- Sits outside the floating bearing of a track wheel and stops side thrust from pushing the wheel off its axle.
- Axle end: a 20 mm journal, 20.5 long from its shoulder (26 mm across) to the end face. A flat shim or washer is bolted against that face.
- Bearing: 6204, 14 wide, inner ring 28.6 across at its face. It must be free to move 0.5 each way along the journal.
- The wheel's other bearing is clamped by a ring 6 long and 28 across. Fitters must not confuse the two.
- Load: 2 kN along the axle, if one wheel takes the whole side pull on a 45 degree bank.
- 12 in each machine, 2,400 a year.
- Dirt and damp.

The journal is 20.5 mm long, the bearing takes 14 and its float takes 1. That leaves 5.5 mm, so this is a plain ring of that length. A ring of 6 mm would halve the float.

It is drilled and parted off free-cutting bar, then faced to length, which is the only dimension that matters closely. The outside is 26 mm, the same as the axle's shoulder. It bears on the inner ring alone and stays clear of the seal. It is also visibly slimmer than the 28 mm ring for the other end.

The 20.2 mm bore slides over the journal after plating. Under 2 kN the 210 mm² face sees 9.5 MPa, so ordinary steel is ample. One outer edge has a 0.3 mm chamfer. Tumbling removes the burrs and zinc keeps rust from locking the ring to the axle.

The model, in build123d:

```python
"""Float spacer. Backs the floating bearing, so that the track's side thrust can't draw the hub off the locating one."""

from build123d import *

AXLE_D = 26
SPACER_BORE = 20.2
SPACER_L = 6
END_FLOAT = 0.5
FLOAT_SPACER_L = SPACER_L - END_FLOAT


def corner_at(sketch, point):
    return sketch.vertices().sort_by_distance(tuple(Vector(point)))[0]


def half_section(*corners):
    """Half section of a turned piece: (r, z), or (r, z, chamfer)."""
    with BuildSketch(Plane.XZ) as section:
        Polygon(*[c[:2] for c in corners], align=None)
        for c in corners:
            if len(c) > 2:
                chamfer(corner_at(section, c[:2]), c[2])
    return section.sketch


d = AXLE_D
length = FLOAT_SPACER_L

with BuildPart() as spacer:
    bore, r = SPACER_BORE / 2, d / 2
    revolve(half_section((bore, 0), (r, 0), (r, length, 0.3), (bore, length)), Axis.Z)

result = spacer.part
```
